- Tyre for a 45 kg pavement robot at 6 km/h. The same tyre serves all four wheels: 200 a year.
- A flat tyre would strand the robot, so it must not depend on air.
- The axle runs 97.5 mm above the ground.
- Rim: radius 76.5 mm, 52 mm wide, with a well in the middle, 24 mm wide and 2 mm deep. It has no side flanges.
- Drive and braking torque up to 12 N m must not turn it on the rim.
- Fixed parts leave 29 mm to each side of the middle, and 108 mm radius over the tread.
- Wet and dry paving, kerb edges of 20 mm.
- Fitted by hand, without glue.

Without air the tyre is solid rubber, 21 mm thick over the rim. It is moulded between two halves that form bore and sidewalls. Five grooves run round the tread and would lock it in those halves, so two slides form the tread and draw back sideways.

The bore is 1.2 mm smaller in radius than the rim, and this stretch is the grip. Rubber of about 5 MPa, stretched 1.4 per cent over some 1,050 mm², pulls with 74 N. With friction of 0.7 that holds 2π × 74 × 0.7 × 0.0765 = 25 N m, twice what is asked, though it must be tested.

A tongue, 24 mm wide at its root and 23 at its tip, drops into the well and keeps the tyre from walking off sideways.

It is 56 mm wide. The crown falls 5 mm toward the shoulders, which eases steering. The grooves are about 2.5 mm deep and widen outward, so they release cleanly.

The part in FreeCAD (millimetres):

```python
"""Tyre, the same front and rear. Z is the axle, and z = 0 the tyre's middle; r is the radius, u the distance from the middle along Z."""

import FreeCAD as App
import Part
from FreeCAD import Vector
import math

SIDES = (1, -1)  # left, right
AXLE_Z = 97.5
TYRE_R, TYRE_HALF, RIM_R = AXLE_Z, 28, 76.5
TREAD_SHOULDER, SIDEWALL_R = (92.5, 21), 82.5  # r, u
GROOVES, GROOVE_W = ((0, 95), (10.5, 93.8), (20.5, 90.4)), 2.5  # u, r of the root
WELL_R, WELL_HALF, TYRE_STRETCH = 74.5, 12, 1.2
RIM_U = TYRE_HALF - 2
TYRE_BORE_R = RIM_R - TYRE_STRETCH
FILLET_R = 0.6


def arc_between(center, radius, start, end):
    """The shorter arc from start to end."""
    middle = center + ((start - center) + (end - center)).normalize() * radius
    return Part.Arc(start, middle, end).toShape()


def groove_side(u, root, side, outline):
    """Half a groove with its rounded corners, as edges from the root to the outline, and its two end points."""
    corner = Vector(root, 0, u + side * 0.4 * GROOVE_W)
    along = Vector(10, 0, side * 0.6 * GROOVE_W).normalize()
    inward = Vector(-0.6 * GROOVE_W, 0, side * 10).normalize()  # into the rubber

    # rounding at the root, centred in the groove
    rise = FILLET_R * (1 + inward.x) / along.x
    low = corner + along * rise
    low_center = low - inward * FILLET_R
    root_end = low_center - Vector(FILLET_R, 0, 0)

    # rounding at the outline, centred in the rubber
    center, radius = outline.Center, outline.Radius
    q = corner + inward * FILLET_R - center
    b = q.dot(along)
    rise = -b + math.sqrt(b**2 - q.dot(q) + (radius - FILLET_R) ** 2)
    high = corner + along * rise
    high_center = high + inward * FILLET_R
    outline_end = center + (high_center - center).normalize() * radius

    edges = [
        arc_between(low_center, FILLET_R, root_end, low),
        Part.LineSegment(low, high).toShape(),
        arc_between(high_center, FILLET_R, high, outline_end),
    ]
    return edges, root_end, outline_end


def tyre_section():
    bead, (shoulder_r, shoulder_u) = TYRE_BORE_R, TREAD_SHOULDER
    tread = Part.Circle(Vector(shoulder_r, 0, -shoulder_u), Vector(TYRE_R, 0, 0), Vector(shoulder_r, 0, shoulder_u))
    sidewalls = {
        side: Part.Circle(
            Vector(shoulder_r, 0, side * shoulder_u),
            Vector(SIDEWALL_R, 0, side * TYRE_HALF),
            Vector(bead, 0, side * RIM_U),
        )
        for side in SIDES
    }

    tongue = [(bead, RIM_U), (bead, WELL_HALF), (WELL_R - TYRE_STRETCH, WELL_HALF - 0.5)]
    points = tongue + [(r, -u) for r, u in tongue[::-1]]
    edges = Part.makePolygon([Vector(r, 0, u) for r, u in points]).Edges

    # the outer groove on each side cuts away the shoulder and ends on the sidewall
    last = Vector(bead, 0, -RIM_U)
    outline = sidewalls[-1]
    for u, root in sorted({(side * u, root) for u, root in GROOVES for side in SIDES}):
        lower, lower_root, lower_end = groove_side(u, root, -1, outline)
        edges.append(arc_between(outline.Center, outline.Radius, last, lower_end))
        outline = sidewalls[1] if u == GROOVES[-1][0] else tread
        upper, upper_root, last = groove_side(u, root, 1, outline)
        edges += lower[::-1] + [Part.LineSegment(lower_root, upper_root).toShape()] + upper
    edges.append(arc_between(outline.Center, outline.Radius, last, Vector(bead, 0, RIM_U)))

    return Part.Face(Part.Wire(edges))


tyre = tyre_section().revolve(Vector(0, 0, 0), Vector(0, 0, 1), 360)

result = tyre
Part.show(result)
```
